A drone's battery must be locked down and freed by hand with a quarter turn. The latch turns about an M4 thumb screw in the top of a beam, on a 0.8 mm washer. Seen from above with the battery ahead, the battery's back lies 13 mm ahead of the pivot and has a slot 56 mm wide, 7 mm high and 14 mm deep, whose floor ends up level with the latch's underside. Before locking, foam pads hold the battery up to 1.5 mm higher. A fixed screw head, 7 mm across, stands 15.5 mm to the right of the pivot and 5 mm ahead; it should stop the latch both shut and open. Battery and pads push up with 84 N at worst. Gloved hands use it in the wet, and 500 are made a year.

A single flat lever does all of this: 3 mm 5052-H32, laser-cut and tumbled. Its nose is 24 mm wide and reaches 24 mm from the pivot, so it enters the slot by 11 mm. The tail reaches 50 mm the other way for a gloved finger.

The right edge is stepped around the stop. Beside the nose it lies 12 mm from the pivot and meets the screw head when shut. Along the tail it lies 1.5 mm from the pivot and meets the same head after 90°.

The battery starts up to 1.5 mm high, so the nose's leading edge has a ramp ground on its underside, 6 mm long and 1.5 mm high, which draws it down as the latch swings in. At the pivot hole, leaving out the ramped strip, 84 N × 18.5 mm / 20 mm³ gives 77 MPa, about half the yield.

CAD program (build123d, mm):

```python
"""Battery latch."""

from functools import cache
from build123d import *

CLEAR = {3: 3.4, 4: 4.5, 5: 5.5, 6: 6.6}  # clearance holes by thread
LATCH_R = 24
LATCH_W = 24
LATCH_T = 3
LATCH_LEVER, LATCH_RAMP, LATCH_STOP = 50, (6, 1.5), (-15.5, -5)  # the stop is a screw's head, 7 across


@cache
def make_battery_latch():
    """Its nose swings into the slot in the battery's back and draws the battery down on a ramp. The two edges of its notch meet the stop, shut and a quarter turn open.
    Drawn shut, with the pivot at the origin and the underside on z = 0; the battery lies toward -y, so ahead is -y and right is -x."""
    half, shut, opened = LATCH_W / 2, LATCH_STOP[0] + 3.5, LATCH_STOP[1] + 3.5
    with BuildPart() as p:
        with BuildSketch():
            Polygon((shut, -LATCH_R), (half, -LATCH_R), (half, LATCH_LEVER), (opened, LATCH_LEVER), (opened, half), (-8, 9), (shut, 0), align=None)
            fillet([v for v in vertices() if v.Y in (-LATCH_R, LATCH_LEVER)], 6)
            Circle(CLEAR[4] / 2, mode=Mode.SUBTRACT)
        extrude(amount=LATCH_T)
        with BuildSketch(Plane.XZ):
            Polygon((shut, 0), (shut + LATCH_RAMP[0], 0), (shut, LATCH_RAMP[1]), align=None)
        extrude(amount=LATCH_R, both=True, mode=Mode.SUBTRACT)
    return p.part


result = make_battery_latch()
```
